This contact joins one solid copper wire to a circuit board in a network jack, with no stripping of the wire. Datum: the board's rear face; y rearward.

- Wire: 22 to 26 AWG (copper 0.64 to 0.40 mm), punched in along y and seated at about y 5.7. It must still grip 24 AWG (0.51) after a 22.
- Board: 1.6 thick, plated hole 1.0 +0.09/-0.06. Finished solder joints lie as near as 1.4, centre to centre, and mustn't be remelted.
- Plastic pocket round the contact: 3.5x0.9 at y 1.0, narrowing to 2.3x0.6 at y 7.9.
- The next contact is 2.54 away across the width and 1.2 through the thickness.
- The punching force must go into the board's face.
- Current 1.5 A; -10 to 60 °C.
- 16,000,000 a year, at the lowest cost.

A flat fork does the whole job, so it can be stamped from 0.4 mm phosphor bronze in a progressive die with no bends, then tinned.

The slit is 0.32 mm wide: narrower than the thinnest copper, and at 0.8 of the strip's thickness still practical to punch. It runs from y 1.7 to 6.9, where a V cuts the insulation. The wire sits 4.0 mm above the slit's root, so the arms bend over a long length. They taper from 1.44 mm wide at the root to spread the stress. After 22 AWG the slit should stay under 0.35 mm; that is an estimate to be tested.

Nearby solder rules out heat, so the pin is a press-fit eye. It is 1.15 mm wide as stamped, with two 0.34 mm legs that the 1.0 mm hole squeezes together. A point 0.4 mm wide leads it in. Shoulders 3.2 mm across land on the board and take the punching force. Neighbours overlap in width but stay 0.8 mm apart face to face.

The part in CadQuery (millimetres):

```python
"""IDC contact. A fork whose V cuts the insulation and whose long arms squeeze the copper; its shoulders, at y = 0, stand on the board."""

import cadquery as cq

BREAK_R = 0.2
PLAY = 0.1
IDC_W = 3.2
IDC_TOP = 2.0
IDC_L = 7.7
IDC_T = 0.4
SLIT_W, SLIT_Y, VEE_W, VEE_L = 0.32, 1.7, 1.3, 0.8  # 24 AWG opens each arm by 0.08, with 17 N; after 22 AWG the slit is still under 0.35
PIN_W, PIN_TIP, PIN_LEAD = 0.9, 0.4, 0.5
EYE_W, EYE_LAND, EYE_LEG, EYE_R = 1.15, 0.4, 0.34, 0.1  # press-fit eye as stamped, for a plated hole of 1.0 +0.09 -0.06, IEC 60352-5
BOARD_T = 1.6


def mirrored(half):
    """An outline from its half with positive first coordinates."""
    return [*half, *((-u, v) for u, v in reversed(half))]


def eye_flank(inset=0):
    """One leg of the press-fit eye: it bows out between the board's faces, and the hole squeezes it in."""
    end, belly = PIN_W / 2 - inset, EYE_W / 2 - inset
    return [(end, -BOARD_T), (belly, -(BOARD_T + EYE_LAND) / 2), (belly, -(BOARD_T - EYE_LAND) / 2), (end, 0)]


def idc_flank():
    """One side of an IDC, from the point of its pin to the top of its arm."""
    return [(PIN_TIP / 2, -BOARD_T - PIN_LEAD), *eye_flank(), (IDC_W / 2, 0), (IDC_W / 2, SLIT_Y), (IDC_TOP / 2, IDC_L)]


fork = (
    cq.Workplane("XY")
    .polyline(mirrored([*idc_flank(), (VEE_W / 2, IDC_L), (SLIT_W / 2, IDC_L - VEE_L), (SLIT_W / 2, SLIT_Y)]))
    .close()
    .extrude(IDC_T / 2, both=True)
    .edges("|Z")
    .filter(lambda e: abs(e.Center().x) > VEE_W / 2 + PLAY and abs(e.Center().y - SLIT_Y) > PLAY)
    .fillet(BREAK_R)
)
slit_end = cq.Workplane("XY").center(0, SLIT_Y).circle(SLIT_W / 2).extrude(IDC_T, both=True)
eye = (
    cq.Workplane("XY")
    .polyline(mirrored(eye_flank(EYE_LEG)))
    .close()
    .extrude(IDC_T, both=True)
    .edges("|Z")
    .fillet(EYE_R)
)

result = fork.cut(slit_end).cut(eye)
```
